A small servo for model helicopters needs its bottom closed, 20,000 times a year. Take the seam with the housing above as datum. The housing's outline there is 39.5x19.5 mm. Its mouth is 37.6x17.6 mm inside, less a round column of 2.05 mm radius at each screw.

Four 2 mm pan-head screws, heads 3.5 across and 1.3 high, pull the cover up at 35.4x15.4 mm. Nothing may stand lower than 2.5 mm under the seam, heads included.

A circuit board rests on the cover with its underside at the seam. It is 27.6x17 mm, with a 9.4 mm wide tongue at one end that reaches 17.6 mm from the middle. Solder tags and small parts hang up to 0.9 mm below it. At that same end a lead's grommet, 7.4 mm wide inside the wall, sits on the seam. The assembler shouldn't have to look which way round the cover goes.

The cover does three jobs in 2.2 mm of height: it closes the case, carries the board and takes the screw heads. I mould it in PA6-GF30, with a straight pull.

The corners are relieved 1.4 mm deep, so a 1.3 mm head stays within the base and bears on 0.8 mm of plastic. In the middle, a tray leaves a 1 mm floor and 1.2 mm of depth, which clears the 0.9 mm tags. Ledges of 0.6 mm along the tray's sides carry the board.

Lips 0.8 mm thick and 0.9 mm high locate the cover at the corners, with 0.05 mm of play a side. They are left open at both ends, and the tray has room for the tongue at both. So the grommet and the board fit whichever way the cover is turned.

The long lower edges are chamfered and the ends slant inward.

CAD program (FreeCAD, mm):

```python
"""Bottom cover, lips up. z = 0 is its underside; the seam with the housing is at z = 2.2 (LOWER_SEAM)."""

import math
import FreeCAD as App
import Part
from FreeCAD import Vector

LIP_PLAY = 0.05
LENGTH = 40
WIDTH = 20
CORNER_R = 1.3
LOWER_SEAM = 2.2
DRAFT = 0.6
INSIDE_R = 0.4
LIP = 0.8
LIP_H = 0.9
SCREW_PITCH_X, SCREW_PITCH_Y, COLUMN_R = 35.4, 15.4, 2.05
SCREW_CLEAR = 2.2
EAR_Z = 25.1
MIDDLE_WALL = 1.4
DECK_Z = 20
FOOT_CHAMFER, END_INSET = 1, 1.7
RELIEF_X, RELIEF_Y, RELIEF_Z, RELIEF_R, RELIEF_SLANT = 14.5, 5.2, 1.4, 2, 20
FLOOR_T, COVER_LIP_X, LEDGE = 1, 14.2, 0.6
BOARD_L = 27.6
BOARD_W = 17
TONGUE_X, TONGUE_W = 17.6, 9.4


def lean(height, angle=DRAFT):
    return height * math.tan(math.radians(angle))


FOOT_INSET = lean(EAR_Z - LOWER_SEAM)  # the housing narrows downward from its mounting ears, 22.9 above the seam
MOUTH_INSET = MIDDLE_WALL - lean(DECK_Z - LOWER_SEAM)


def rounded_wire(z, corners):
    """A closed wire through square corners (x, y, radius)."""
    points = [Vector(x, y, z) for x, y, r in corners]
    arcs = []
    for i, (x, y, r) in enumerate(corners):
        p = points[i]
        back = (points[i - 1] - p).normalize()
        ahead = (points[(i + 1) % len(points)] - p).normalize()
        middle = p + (back + ahead) * (r * (1 - math.sqrt(0.5)))
        arcs.append((p + back * r, middle, p + ahead * r))
    edges = []
    for i, (start, middle, end) in enumerate(arcs):
        edges.append(Part.Arc(start, middle, end).toShape())
        edges.append(Part.LineSegment(end, arcs[(i + 1) % len(arcs)][0]).toShape())
    return Part.Wire(edges)


def rounded_rectangle(z, length, width, r):
    x, y = length / 2, width / 2
    return rounded_wire(z, [(x, -y, r), (x, y, r), (-x, y, r), (-x, -y, r)])


def cross(z, x, y, end, side, notch_r, corner_r):
    """A rectangle 2 * end by 2 * side whose corners are notched back to x, y."""
    return rounded_wire(z, [
        (end, -y, corner_r), (end, y, corner_r), (x, y, notch_r),
        (x, side, corner_r), (-x, side, corner_r), (-x, y, notch_r),
        (-end, y, corner_r), (-end, -y, corner_r), (-x, -y, notch_r),
        (-x, -side, corner_r), (x, -side, corner_r), (x, -y, notch_r),
    ])


def footprint(z, inset=0):
    return Part.Face(rounded_rectangle(z, LENGTH - 2 * inset, WIDTH - 2 * inset, CORNER_R - inset))


def room_outline(z, inset, column_r=COLUMN_R, corner_r=INSIDE_R):
    """The inside of the case, between the four screw columns."""
    end, side = LENGTH / 2 - inset, WIDTH / 2 - inset
    return Part.Face(cross(z, SCREW_PITCH_X / 2 - column_r, SCREW_PITCH_Y / 2 - column_r,
                           end, side, column_r, corner_r))


def lip(z, inset, height):
    """A lip that enters a room of that outline."""
    outer, inner = LIP_PLAY, LIP_PLAY + LIP
    outside = room_outline(z, inset + outer, COLUMN_R + outer).extrude(Vector(0, 0, height))
    inside = room_outline(z, inset + inner, COLUMN_R + inner, INSIDE_R / 2).extrude(Vector(0, 0, height))
    return outside.cut(inside)


def screw_places(z):
    return [Vector(sx * SCREW_PITCH_X / 2, sy * SCREW_PITCH_Y / 2, z) for sx in (-1, 1) for sy in (-1, 1)]


# Plate with chamfered sides and slanted ends
cover = footprint(0, FOOT_INSET).extrude(Vector(0, 0, LOWER_SEAM))
cover = cover.makeChamfer(FOOT_CHAMFER, [e for e in cover.Edges if e.BoundBox.ZMax < 0.01])
foot, top = LENGTH / 2 - END_INSET, LENGTH / 2
ends = Part.Face(Part.makePolygon([
    Vector(-foot, -WIDTH, 0),
    Vector(foot, -WIDTH, 0),
    Vector(top, -WIDTH, LOWER_SEAM),
    Vector(-top, -WIDTH, LOWER_SEAM),
    Vector(-foot, -WIDTH, 0),
])).extrude(Vector(0, 2 * WIDTH, 0))
cover = cover.common(ends)

# Corner reliefs for the screw heads
slant = lean(RELIEF_Z, RELIEF_SLANT)
relief = Part.makeLoft([
    rounded_rectangle(0, WIDTH, WIDTH, RELIEF_R),
    rounded_rectangle(RELIEF_Z, WIDTH - 2 * slant, WIDTH - 2 * slant, RELIEF_R - slant),
], True, True)
reliefs = [relief.translated(Vector(sx * (RELIEF_X + WIDTH / 2), sy * (RELIEF_Y + WIDTH / 2), 0))
           for sx in (-1, 1) for sy in (-1, 1)]
cover = cover.cut(reliefs)
holes = [Part.makeCylinder(SCREW_CLEAR / 2, LOWER_SEAM - RELIEF_Z, p) for p in screw_places(RELIEF_Z)]
cover = cover.cut(holes)

# Lips at the corners, open at both ends so that the cover fits either way round, and a tray whose ledges carry the board
tongue_gap = TONGUE_W + 2 * LIP_PLAY
lips = lip(LOWER_SEAM, MOUTH_INSET, LIP_H).cut([
    Part.makeBox(2 * COVER_LIP_X, WIDTH, LIP_H, Vector(-COVER_LIP_X, -WIDTH / 2, LOWER_SEAM)),
    Part.makeBox(LENGTH, tongue_gap, LIP_H, Vector(-LENGTH / 2, -tongue_gap / 2, LOWER_SEAM)),
])
cover = cover.fuse(lips.Solids).removeSplitter()


def tray(z, inset):
    return cross(z, (BOARD_L - LEDGE) / 2 - inset, (TONGUE_W - 2 * LEDGE) / 2 - inset,
                 TONGUE_X - inset, (BOARD_W - 2 * LEDGE) / 2 - inset,
                 2 * INSIDE_R + inset, 2 * INSIDE_R - inset)


hollow = Part.makeLoft([tray(FLOOR_T, lean(LOWER_SEAM - FLOOR_T, 5)), tray(LOWER_SEAM, 0)], True, True)
hollow = hollow.makeFillet(INSIDE_R, [e for e in hollow.Edges if e.BoundBox.ZMax < FLOOR_T + 0.01])

result = cover.cut(hollow).removeSplitter()
Part.show(result)
```
